In the limbs of a walking robot kit, a servo holder has to be joined to a bracket that stands square to it. This part makes that corner.

- Datum: the corner line where the part's two outer faces meet.
- The holder lies inside the corner, against the first side. Its fixing is centred 25 mm from the corner line, and its end is 6 mm from that line.
- The other bracket lies outside, against the second side, with its fixing centred 17 mm from the corner line.
- Both fixings are four M3 holes on a 14 mm circle, one of them on the centre line toward the corner. Pan heads of 5.6 mm sit on the inside of the second side.
- Worst load, in a shin during a long step: 1.1 N m about the corner line, with 20 N along the longer side.
- Learners take it apart and rebuild it often.
- 3,200 a year.

A strap with a single bend does the job: 2 mm 6061-T4, laser cut, bent to an inside radius of 2 mm and anodised black.

The strap is 25 mm wide and each leg ends in a half circle about its fixing. That leaves 3.9 mm of metal outside every screw hole at the end and sides. The legs come out at 37.5 and 29.5 mm.

On the short leg the nearest screw is 10 mm from the corner. Its 5.6 mm head starts at 7.2 mm, and the bend ends at 4 mm, so the head sits flat. So does the holder on the long leg, from 6 mm.

The moment bends the strap across its width. The weakest free section runs through that nearest hole, 21.8 mm wide: 1,100 / (21.8 × 2² / 6) = 76 MPa. The alloy yields at about 110 MPa, so a long step is safe. A hard fall may bend the part, and the learner can straighten or replace it.

The part in build123d (millimetres):

```python
"""L bracket."""

from build123d import *

T = 2
BEND_R = 2
CORNER = T + BEND_R  # a bend ends this far from the outer face
STRAP = 25  # width of the strap
PATTERN_R = 7
CENTRE_HOLE = 8  # the middle of the pattern that the kit's brackets share; nothing sits in it here
M3_HOLE = 3.2
L_LONG = 25
L_SHORT = 17
FROM_EDGE = (Align.CENTER, Align.MIN)


def pattern(centre=CENTRE_HOLE, turn=0):
    """The kit's hole pattern."""
    with BuildSketch() as holes:
        Circle(centre / 2)
        with PolarLocations(PATTERN_R, 4, turn):
            Circle(M3_HOLE / 2)
    return holes.sketch


def channel(y0, y1, rise0, rise1):
    """Section of a sheet that lies on z = 0 from y0 to y1, with either end bent up by its rise."""
    with BuildSketch() as section:
        for inset, mode in ((0, Mode.ADD), (T, Mode.SUBTRACT)):
            a, b = y0 + (inset if rise0 else -CORNER * 2), y1 - (inset if rise1 else -CORNER * 2)
            with Locations(((a + b) / 2, inset)):
                RectangleRounded(b - a, 200, CORNER - inset, align=FROM_EDGE, mode=mode)
        middle = (y0 + y1) / 2
        left, right = rise0 or CORNER, rise1 or CORNER
        steps = [(y1, right), (middle, right), (middle, left), (y0, left)] if left != right else [(y1, right), (y0, left)]
        Polygon((y0, 0), (y1, 0), *steps, align=None, mode=Mode.INTERSECT)
    return Plane.YZ * section.sketch


def tongue(reach):
    """A strap from the bend to a round end about a hole pattern."""
    with BuildSketch() as strap:
        Rectangle(STRAP, reach, align=FROM_EDGE)
        with Locations((0, reach)):
            Circle(STRAP / 2)
    return strap.sketch


with BuildPart() as bracket:
    extrude(channel(0, L_SHORT + STRAP, L_LONG + STRAP, 0), amount=STRAP, both=True)
    for plane, reach in ((Plane.XY, L_SHORT), (Plane.XZ, L_LONG)):
        with BuildSketch(plane):
            add(tongue(reach))
        extrude(amount=2 * STRAP, both=True, mode=Mode.INTERSECT)
        with BuildSketch(plane):
            with Locations((0, reach)):
                add(pattern())
        extrude(amount=T, both=True, mode=Mode.SUBTRACT)

result = bracket.part
```
